An indoor transformer case, 1928 mm high, needs one design of post for all four corners. Distances run from the outer corner along either face, heights from the post's foot.

- Top and base rails, 102 mm high, end 52 mm from the corner.
- Backing plates lie 3 mm inside each face; at the base they begin 13 mm from the corner. M8 carriage bolts pass through at 38 mm, heights 32, 70, 1858 and 1896.
- Covers lie flush with the faces, begin at 69 mm and have edges 20 mm deep.
- Cover screws enter 22 mm clinch standoffs (hole 8.7 mm) that end 2 mm behind the face, at 81 mm, heights 160, 517, 874, 1049, 1406 and 1763.
- Covers of up to 29 kg each hang on two posts, by 5 mm pins 11 mm behind the face, heights 837 and 1726.
- A middle rail has an M6 stud at 81 mm, height 964.
- The case is earthed through its bolted joints, so their seats must be bare metal.
- We need 400 a year.

Each face of the post must finish the corner, carry the cover pins and hold the cover screws. One folded section does all three, so I cut it flat by laser from 3 mm mild steel, with every hole, and give it five bends. It is powder coated once the pins are on, with the seats of all bolts, studs and standoffs masked: paint there could cut the rails and covers off from earth.

- **Face:** 63 mm wide, which leaves 6 mm beside a cover.
- **Step:** the sheet turns inward here and gives the pins a flat wall to be welded on. A pin carries half a cover, 29 × 9.81 / 2 = 142 N.
- **Lip:** it lies 21 mm behind the face and runs out to 96 mm. A 22 mm standoff, flush with its back, ends 2 mm behind the face, and the cover's edge clears the lip by 1 mm.
- **Ends:** step and lip would run into the rails. There both legs are cut back to 51 mm, 1 mm short of the rail.
- **Corner:** the inside radius of 10 mm ends where the base plates begin.

The bolt holes are 8.5 mm square, to hold the carriage bolts' necks.

The part in build123d (millimetres):

```python
"""Corner post. Stands on its outer corner. Both legs step back into lips for the panels, and are cut short beside the rails."""

from build123d import *

FRAME_H = 1928
SHEET, FRAME_T = 2, 3  # bent at a radius of one thickness where no other is given
POST_W, POST_STUB, POST_R = 63, 51, 10
POST_LIP = 96
RAIL_H, RAIL_GAP = 102, 1
POST_BOLT_IN, POST_BOLT_PITCH = 38, 38
PANEL_H = 828
MIDDLE_H = 54
PANEL_SCREW_IN = 81
PANEL_SCREW_PITCH = 357
PANEL_STANDOFF_L = 22
CLEAR = {4: 4.5, 6: 7, 8: 9, 10: 11, 12: 13.5, 16: 18, 20: 22, 30: 33}
CARRIAGE = {8: (20, 4.5, 8.5, 3), 12: (30, 7, 13, 4)}  # head, its height, square hole, and the short neck of ISO 8678
CLINCH_HOLE = 8.7
LIP_DEEP = SHEET + PANEL_STANDOFF_L - FRAME_T
RAIL_ZS = (RAIL_H / 2, FRAME_H - RAIL_H / 2)
MIDDLE_Z = FRAME_H / 2
LOWER_Z = RAIL_H + RAIL_GAP + PANEL_H / 2
UPPER_Z = MIDDLE_Z + MIDDLE_H / 2 + RAIL_GAP + PANEL_H / 2
BOTH = (-1, 1)


def outline(points):
    """A face through the points, looking up."""
    turn = sum(a[0] * b[1] - a[1] * b[0] for a, b in zip(points, [*points[1:], points[0]]))
    return Face(Wire.make_polygon(points if turn > 0 else points[::-1]))


def folded(points, thickness, radii):
    """The section of a folded sheet whose middle line runs through the points; radii: inside, one for all bends or one each."""
    points = [Vector(*p) for p in points]
    ways = [(b - a).normalized() for a, b in zip(points, points[1:])]
    lefts = [Vector(-w.Y, w.X) for w in ways]
    halves = [(a + b) * (thickness / 2 / (1 + a.dot(b))) for a, b in zip([lefts[0], *lefts], [*lefts, lefts[-1]])]
    rim = [p - h for p, h in zip(points, halves)] + [p + h for p, h in zip(points, halves)][::-1]
    with BuildSketch(mode=Mode.PRIVATE) as section:
        add(outline([(p.X, p.Y) for p in rim]))
        for k in range(1, len(points) - 1):
            radius = radii[k - 1] if isinstance(radii, tuple) else radii
            inward = halves[k] if ways[k - 1].cross(ways[k]).Z > 0 else -halves[k]
            fillet(section.vertices().sort_by_distance(points[k] + inward)[0], radius)
            fillet(section.vertices().sort_by_distance(points[k] - inward)[0], radius + thickness)
    return section.sketch


def pierce(points, size, plane=Plane.XY, reach=30, square=False):
    """Cuts round or square holes at points of a plane, so far to each side of it."""
    with BuildSketch(plane, mode=Mode.PRIVATE) as holes:
        with Locations(*points):
            Rectangle(size, size) if square else Circle(size / 2)
    extrude(holes.sketch, reach, both=True, mode=Mode.SUBTRACT)


mid, step, lip = FRAME_T / 2, POST_W - FRAME_T / 2, LIP_DEEP + FRAME_T / 2
leg = [(step, mid), (step, lip), (POST_LIP, lip)]
radii = (FRAME_T, FRAME_T, POST_R, FRAME_T, FRAME_T)
with BuildPart() as part:
    extrude(folded([(y, x) for x, y in leg[::-1]] + [(mid, mid)] + leg, FRAME_T, radii), FRAME_H)
    with Locations(*[(x, y, z) for x, y in ((POST_STUB, 0), (0, POST_STUB)) for z in RAIL_ZS]):
        Box(POST_LIP, POST_LIP, RAIL_H + RAIL_GAP, align=(Align.MIN, Align.MIN, Align.CENTER), mode=Mode.SUBTRACT)
    for face in (Plane.XZ, Plane.YZ):
        pierce([(POST_BOLT_IN, z + s * POST_BOLT_PITCH / 2) for z in RAIL_ZS for s in BOTH], CARRIAGE[8][2], face, square=True)
        pierce([(PANEL_SCREW_IN, z + k * PANEL_SCREW_PITCH) for z in (LOWER_Z, UPPER_Z) for k in (-1, 0, 1)], CLINCH_HOLE, face)
        pierce([(PANEL_SCREW_IN, MIDDLE_Z)], CLEAR[6], face)

result = part.part
```
